Design the housing of an air-powered two-jaw clamping block, 500 a year, for coolant and fines. Datum: centre of its underside, X along the jaws.

- Table: M8 screws on a 110 mm square, two diagonal ones with 10 f7 shoulders; over each head a plug, 13.9 mm wide at its O-ring and 14.9 mm above. Two 8 mm dowels at X 46, Y 63 and X -46, Y -63.
- Piston: 118.8 mm disc, 24.9 mm stem, upper stop Z 32, 9 bar on either face.
- Cover: 137.8 mm flange seated at Z 5, 119.8 mm spigot, 13 M5 screws on a 127.5 mm circle; 7 mm gaskets in the flange seal the 4 mm passages that open at its seat.
- Wedge: 61.96 mm round foot, sliding down to Z 35.3.
- Jaws: keel 39.96 mm wide from Z 40.7; ribs 77 mm wide with 0.7 mm chamfers, Z 54.5 to 62.46; 67.6 mm wide above. Each grips with 7.5 kN, up to 120 mm above Z 72.7.
- Switch plate: 77.6 x 11.6 mm, back at Y -46, centre Z 57.5; switches at X ±22.5.
- Centre strip: underside Z 68.8, M4 screws at Y ±39.7.
- G1/8 air at +X; G1/8 sintered filters in the drains at -X; conical grease nipples.

The jaws slide directly in this piece, so it is milled from 16MnCr5, case-hardened to 60 HRC and ground. Nickel protects the rest from coolant.

The rib grooves are 8 mm high, which leaves 0.04 mm of play. Their corners have 1 mm radii, because tall top jaws bend the 6.3 mm lips about them.

The cylinder is bored to 119 mm from below. Its mouth is 120 mm wide, so that the piston's seal passes the lower air notch untouched. At the roof a 0.3 mm run-out frees the grinding wheel.

The wedge runs in a 62 mm well. Fines will collect there, so the stem's seal sits in a collar that rises 2.5 mm above the floor, and two 4.5 mm drains lead out at the rear. Their sintered filters let coolant through but hold fines back and clog in time, so they must be screwed out regularly and the well rinsed, in through one drain and out through the other. Grease galleries run lengthwise 38 mm each side of the centre, with slanted branches up to the guides.

The model, in CadQuery:

```python
"""Body."""

from math import cos, radians, sin, tan
import cadquery as cq

SIZE, CORNER, HEIGHT = 140, 13, 68.8
HALF = SIZE / 2
UPRIGHT, LEAN = 26.3, 30
FLUTE_ZS, FLUTE_D, FLUTE_DEPTH = (14.2, 17.7, 21.2), 2, 0.7
EDGE_Y, EDGE_Z, EDGE_RUN, EDGE_D, EDGE_R = 47, 61.7, 79, 12, 1  # alignment edge
BADGE_L = 43.6
BADGE_H = 11
BADGE_Z = 32
BADGE_GAP = 0.2
BADGE_DEPTH = 1.2
ARROW_Z, ARROW_L, ARROW_GAP, ARROW_SHAFT, ARROW_HEAD = 24.7, 8.2, 0.7, (6.2, 2), 4  # the port marks: open, close
ARROW_LINE, ARROW_DEPTH = 0.3, 0.1
SLOT_W, GROOVE_W, KEEL_W = 68, 77.6, 40
GROOVE_R = 1  # the lips bend about the grooves' corners; the ribs' chamfers clear them
FLOOR_Z, RIB_Z, RIB_T = 40.2, 54.5, 8
BORE_D = 119
ROOF_Z = 32
MOUTH_D, MOUTH_Z = 120, 9.5  # wider than the free piston seal, which so passes the lower air notch untouched
STEM_D = 25
STEM_GROOVE_D = 28.2
STEM_GROOVE_W = 2.5
STEM_GROOVE_Z = 34
THROAT_D, THROAT_H, THROAT_ANGLE = 25.8, 1.6, 120  # under the stem's seal, it clears the stem's root
WELL_D, WELL_Z, WELL_RUNOUT_W = 62, 35, 3  # the wedge's guide
COLLAR_D, COLLAR_H = 33, 2.5  # lifts the stem's seal out of the gutter in which coolant and fines run to the drains
NOTCH_D, NOTCH_W, NOTCH_REACH, RUNOUT = 25, 1.5, 4.5, 0.3  # air ways into the bore, and its run-out for the wheel
LEAD_IN, BREAK, SEAL_RAMP = 0.4, 0.3, 30
ROOT_R = 0.5
RECESS_D = 138
FLANGE_Z = 5
COVER_PCD = 127.5
COVER_ANGLES = (20.5, 32.5, 65, 90, 115, 134, 180, -159.5, -134, -108, -72, -32.5, -20.5)
COVER_THREAD = (5, 9, 4.2, 10.5)
G18 = 9.728
G18_DRILL = 8.8
PORT_Y, PORT_Z, SPOT_D, SPOT_DEPTH = 44, 13.2, 18, 5.3
PORT_THREAD = (G18, 8.5, G18_DRILL, 10)
RISER_X, PASSAGE_D, FEED_D, RISER_TOPS = 46.8, 4, 5, (PORT_Z + 1, ROOF_Z + 0.5)
GALLERY_Y, GALLERY_Z = 38, 37.7
CUP_D, CUP_MOUTH, CUP_DEPTH = 16.5, 20.6, 9.6  # round each nipple
NIPPLE_THREAD = (6, 7, 5, 8.5)
SIDE_NIPPLE_X, SIDE_NIPPLE_Z, LINK_D, LINK_Z = 37.8, 44.5, 2.5, 38.5  # a guard over the switches covers the one at -Y; the front nipple feeds the same gallery
GALLERY_MEET = 3.5
GALLERY_D = 5.5
STOPPER_THREAD = (8, 10, 7, 11.5)
BRANCH_X, BRANCH_D, BRANCH_LEAN = 44, 3.5, 30  # to the jaws' guides
GREASE_X = -51.7
DRAIN_Y, DRAIN_Z, DRAIN_D, DRAIN_END, PURGE_X = 26, 36.9, 4.5, -13, -58.6
FILTER_Z = 35.6
FILTER_SPOT_D = 13
FILTER_SPOT_DEPTH = 2.5
FILTER_THREAD = (G18, 6.5, G18_DRILL, 8)
FED_PORTS = ((GREASE_X, GALLERY_Y), (GREASE_X, -GALLERY_Y), (PURGE_X, DRAIN_Y))
FED_TOPS = (GALLERY_Z, GALLERY_Z, DRAIN_Z)
RISERS = ((RISER_X, -PORT_Y), (RISER_X, PORT_Y))
FRONT_MARKS = ((-PORT_Y, ARROW_Z), (PORT_Y, ARROW_Z))
BOLT = 55
BOLT_SEAT_Z = 19.5
BOLT_HEAD_H = 8
BOLT_HOLE = 9
PLAIN_BOLTS, FIT_BOLTS = ((BOLT, BOLT), (-BOLT, -BOLT)), ((BOLT, -BOLT), (-BOLT, BOLT))
FIT_D = 10
DOWELS, DOWEL_D, DOWEL_DEPTH = ((46, 63), (-46, -63)), 8, 12
CAP_BORE = 15
CAP_SEAT_D = 14
CAP_SEAT_L = 10
CAP_Z = BOLT_SEAT_Z + BOLT_HEAD_H
BRIDGE_SCREW_Y = 39.7
BRIDGE_THREAD = (4, 4.8, 3.3, 7.9)
SWITCH_X = 22.5
SWITCH_Z = 57.5
SWITCH_TRAVEL = 8
PLATE_L = 77.6
PLATE_H = 11.6
PLATE_Y = 46
PLATE_GAP = 0.1
WINDOW_H = 5.6


def side_y(z):
    """Half the body's width at height z of the leaning side."""
    return HALF - (z - UPRIGHT) * tan(radians(LEAN))


def on_circle(angles):
    return [(COVER_PCD / 2 * cos(radians(a)), COVER_PCD / 2 * sin(radians(a))) for a in angles]


def mirrored(half):
    return [*half, *[(-u, v) for u, v in reversed(half)]]


def facing(origin, normal):
    return cq.Plane(origin, (0, 1, 0) if normal[0] else (1, 0, 0), normal).location


SIDES = (-1, 1)
GUIDE = [(side_y(HEIGHT), HEIGHT), (SLOT_W / 2, HEIGHT), (SLOT_W / 2, RIB_Z + RIB_T), (GROOVE_W / 2, RIB_Z + RIB_T), (GROOVE_W / 2, RIB_Z),
         (KEEL_W / 2, RIB_Z), (KEEL_W / 2, FLOOR_Z)]
COVER_SCREWS = on_circle(COVER_ANGLES)
COLLAR_Z = WELL_Z + COLLAR_H
THROAT_MOUTH = THROAT_D + 2 * THROAT_H * tan(radians(THROAT_ANGLE / 2))
FRONT_NIPPLES = [facing((HALF, s * GALLERY_Y, GALLERY_Z), (1, 0, 0)) for s in SIDES]
SIDE_NIPPLES = [facing((SIDE_NIPPLE_X, s * side_y(SIDE_NIPPLE_Z), SIDE_NIPPLE_Z), (0, s * cos(radians(LEAN)), sin(radians(LEAN)))) for s in SIDES]
FRONT_PORTS = [facing((HALF - SPOT_DEPTH, s * PORT_Y, PORT_Z), (1, 0, 0)) for s in SIDES]
DRAINS = [facing((FILTER_SPOT_DEPTH - HALF, s * DRAIN_Y, FILTER_Z), (-1, 0, 0)) for s in SIDES]
STOPPERS = [facing((-HALF, s * GALLERY_Y, GALLERY_Z), (-1, 0, 0)) for s in SIDES]
NOTCHES = [(cq.Vector(x, y, 0).normalized() * (MOUTH_D / 2 + NOTCH_REACH - NOTCH_D / 2) + cq.Vector(0, 0, z - NOTCH_W)).toTuple()
           for (x, y), z in zip(RISERS, (MOUTH_Z, ROOF_Z))]


def lathe(*points):
    """Solid of revolution about the Z axis, from the (radius, z) points of its half section."""
    return cq.Workplane("XZ").polyline(points).close().revolve(360, (0, 0, 0), (0, 1, 0))


def drilling(*sizes, mouth=0.0, mouth_angle=90, point=140):
    """What a stepped hole takes away below z = 0: diameter, depth, diameter, depth, ..."""
    steps = list(zip(sizes[::2], sizes[1::2]))
    top = -mouth / tan(radians(mouth_angle / 2))
    points = [(0, 0), (sizes[0] / 2 + mouth, 0)] if mouth else [(0, 0)]
    for d, depth in steps:
        points += [(d / 2, top), (d / 2, -depth)]
        top = -depth
    return lathe(*points, (0, top - sizes[-2] / 2 * tan(radians(90 - point / 2))))


def drill(places, *sizes, **form):
    """The same drilling at each of the places, to be cut from the body."""
    cutter = drilling(*sizes, **form).val()
    return cq.Workplane().newObject([cutter.moved(place) for place in places])


def raised(places, z):
    """The places, moved along their own axes."""
    return [place * cq.Location((0, 0, z)) for place in places]


def from_below(points, z=0):
    return [facing((x, y, z), (0, 0, -1)) for x, y in points]


def from_above(points):
    return [cq.Location((x, y, HEIGHT)) for x, y in points]


def arrows(opening, closing):
    """Outlines of four arrows: two apart about the first point, two together about the second."""
    shaft_l, shaft_w = ARROW_SHAFT
    half = [(0, shaft_w / 2), (shaft_l, shaft_w / 2), (shaft_l, ARROW_HEAD / 2)]
    shape = [*half, (ARROW_L, 0), *[(u, -v) for u, v in reversed(half)]]
    return [[(x + way * (ARROW_GAP + (u if apart else ARROW_L - u)), y + v) for u, v in shape]
            for (x, y), apart in ((opening, True), (closing, False)) for way in SIDES]


body = (
    cq.Workplane("YZ", origin=(-HALF, 0, 0))
    .polyline(mirrored([(HALF, 0), (HALF, UPRIGHT), *GUIDE])).close()
    .extrude(SIZE)
    .edges("|X").filter(lambda e: abs(abs(e.Center().y) - GROOVE_W / 2) < 1e-3)
    .fillet(GROOVE_R)
)
flutes = (
    cq.Workplane("YZ", origin=(-HALF, 0, 0))
    .pushPoints([(s * (HALF + FLUTE_D / 2 - FLUTE_DEPTH), z) for s in SIDES for z in FLUTE_ZS])
    .circle(FLUTE_D / 2)
    .extrude(SIZE)
)
footprint = cq.Workplane().rect(SIZE, SIZE).extrude(HEIGHT).edges("|Z").chamfer(CORNER)
body = body.cut(flutes).intersect(footprint)
body = body.faces("|X").edges().chamfer(BREAK)  # it leads the jaws in, too

# cover recess, cylinder, stem gland in its collar, and the wedge's well
mouth, bore, stem, well, ramp = MOUTH_D / 2, BORE_D / 2, STEM_D / 2, WELL_D / 2, tan(radians(SEAL_RAMP))
hollow = lathe(
    (0, 0), (RECESS_D / 2, 0), (RECESS_D / 2, FLANGE_Z), (mouth + LEAD_IN, FLANGE_Z), (mouth, FLANGE_Z + LEAD_IN / ramp),
    (mouth, MOUTH_Z), (bore, MOUTH_Z + (mouth - bore) / ramp), (bore, ROOF_Z - NOTCH_W), (bore + RUNOUT, ROOF_Z - NOTCH_W), (bore + RUNOUT, ROOF_Z),
    (THROAT_MOUTH / 2, ROOF_Z), (THROAT_D / 2, ROOF_Z + THROAT_H), (THROAT_D / 2, STEM_GROOVE_Z), (STEM_GROOVE_D / 2, STEM_GROOVE_Z),
    (STEM_GROOVE_D / 2, STEM_GROOVE_Z + STEM_GROOVE_W), (stem, STEM_GROOVE_Z + STEM_GROOVE_W), (stem, COLLAR_Z),
    (COLLAR_D / 2, COLLAR_Z), (COLLAR_D / 2, WELL_Z), (well + RUNOUT, WELL_Z), (well + RUNOUT, WELL_Z + WELL_RUNOUT_W),
    (well, WELL_Z + WELL_RUNOUT_W), (well, RIB_Z - LEAD_IN), (well + LEAD_IN, RIB_Z), (0, RIB_Z))
hollow = (
    hollow.edges("%CIRCLE")
    .filter(lambda e: abs(e.radius() - COLLAR_D / 2) < 1e-3 and abs(e.Center().z - WELL_Z) < 1e-3)
    .fillet(ROOT_R)
)
body = body.cut(hollow)
body = body.cut(drill(from_below(COVER_SCREWS, FLANGE_Z), *COVER_THREAD))

# mounting
for bolts, hole in ((PLAIN_BOLTS, BOLT_HOLE), (FIT_BOLTS, FIT_D)):
    body = body.cut(drill(from_above(bolts), CAP_BORE, HEIGHT - CAP_Z - CAP_SEAT_L, point=2 * SEAL_RAMP))
    body = body.cut(drill(from_above(bolts), CAP_SEAT_D, HEIGHT - BOLT_SEAT_Z, hole, HEIGHT))
body = body.cut(drill(from_below(DOWELS), DOWEL_D, DOWEL_DEPTH, mouth=LEAD_IN))

# air
body = body.cut(drill(raised(FRONT_PORTS, SPOT_DEPTH), SPOT_D, SPOT_DEPTH, mouth=LEAD_IN, point=180))
body = body.cut(drill(FRONT_PORTS, *PORT_THREAD))
body = body.cut(drill(FRONT_PORTS, FEED_D, HALF - SPOT_DEPTH - RISER_X))
for riser, top in zip(RISERS, RISER_TOPS):
    body = body.cut(drill(from_below([riser], FLANGE_Z), PASSAGE_D, top - FLANGE_Z))
for notch in NOTCHES:
    body = body.cut(cq.Workplane("XY", origin=notch).circle(NOTCH_D / 2).extrude(NOTCH_W))

# grease
body = body.cut(drill(FRONT_NIPPLES + SIDE_NIPPLES, CUP_D, CUP_DEPTH, mouth=(CUP_MOUTH - CUP_D) / 2, mouth_angle=60, point=180))
body = body.cut(drill(raised(SIDE_NIPPLES, -CUP_DEPTH), *NIPPLE_THREAD))
body = body.cut(drill(raised(FRONT_NIPPLES, -CUP_DEPTH), *NIPPLE_THREAD[:3], HALF - CUP_DEPTH - GALLERY_MEET))
body = body.cut(drill(STOPPERS, *STOPPER_THREAD))
body = body.cut(drill(STOPPERS, GALLERY_D, HALF + GALLERY_MEET))
body = body.cut(drill([facing((SIDE_NIPPLE_X, s * HALF, LINK_Z), (0, s, 0)) for s in SIDES], LINK_D, HALF - GALLERY_Y, point=180))
branch = (RIB_Z + BRANCH_D - GALLERY_Z) / cos(radians(BRANCH_LEAN))
ledges = raised([cq.Location((0, s * GALLERY_Y, GALLERY_Z), (1, 0, 0), s * BRANCH_LEAN) for s in SIDES], branch)
body = body.cut(drill([ledge * cq.Location((s * BRANCH_X, 0, 0)) for ledge in ledges for s in SIDES], BRANCH_D, branch, point=180))
for port, top in zip(FED_PORTS, FED_TOPS):
    body = body.cut(drill(from_below([port], FLANGE_Z), PASSAGE_D, top - FLANGE_Z))

# drains
body = body.cut(drill(raised(DRAINS, FILTER_SPOT_DEPTH), FILTER_SPOT_D, FILTER_SPOT_DEPTH, mouth=LEAD_IN, point=180))
body = body.cut(drill(DRAINS, *FILTER_THREAD))
body = body.cut(drill([cq.Location((0, 0, DRAIN_Z - FILTER_Z)) * drain for drain in DRAINS], DRAIN_D, HALF - FILTER_SPOT_DEPTH + DRAIN_END))

# alignment edge, and the pocket and windows of the switches
edge = (
    cq.Workplane("XY", origin=(0, -EDGE_Y - EDGE_D / 2, EDGE_Z))
    .slot2D(EDGE_RUN + EDGE_D, EDGE_D)
    .extrude(HEIGHT - EDGE_Z)
    .faces("<Z").edges().fillet(EDGE_R)
)
pocket = (
    cq.Workplane("XZ", origin=(0, -PLATE_Y, SWITCH_Z))
    .slot2D(PLATE_L + 2 * PLATE_GAP, PLATE_H + 2 * PLATE_GAP)
    .extrude(HALF - PLATE_Y)
)
windows = (
    cq.Workplane("XZ", origin=(0, -PLATE_Y, SWITCH_Z))
    .pushPoints([(s * SWITCH_X, 0) for s in SIDES])
    .slot2D(SWITCH_TRAVEL + WINDOW_H, WINDOW_H)
    .extrude(SLOT_W / 2 - PLATE_Y)
)
body = body.cut(edge).cut(pocket).cut(windows)
body = body.cut(drill([facing((0, -PLATE_Y, SWITCH_Z), (0, -1, 0))], 5, PLATE_Y - SLOT_W / 2))
body = body.cut(drill(from_above([(0, s * BRIDGE_SCREW_Y) for s in SIDES]), *BRIDGE_THREAD, mouth=LEAD_IN, point=180))

# badge pocket and port marks
badge = (
    cq.Workplane("YZ", origin=(HALF, 0, BADGE_Z))
    .slot2D(BADGE_L + 2 * BADGE_GAP, BADGE_H + 2 * BADGE_GAP)
    .extrude(-BADGE_DEPTH)
)
rim_y, rim_z = BADGE_L / 2 + 2 * BADGE_GAP, BADGE_H / 2 + 2 * BADGE_GAP
body = (
    body.cut(badge)
    .edges(cq.selectors.BoxSelector((HALF - BADGE_GAP, -rim_y, BADGE_Z - rim_z), (HALF + BADGE_GAP, rim_y, BADGE_Z + rim_z)))
    .chamfer(BREAK)
)
for arrow in arrows(*FRONT_MARKS):
    outline = cq.Wire.makePolygon([cq.Vector(HALF, y, z) for y, z in arrow], close=True)
    borders = [*outline.offset2D(ARROW_LINE / 2), *outline.offset2D(-ARROW_LINE / 2)]
    body = body.cut(cq.Workplane("YZ", origin=(HALF, 0, 0)).newObject(borders).toPending().extrude(-ARROW_DEPTH))

result = body
```
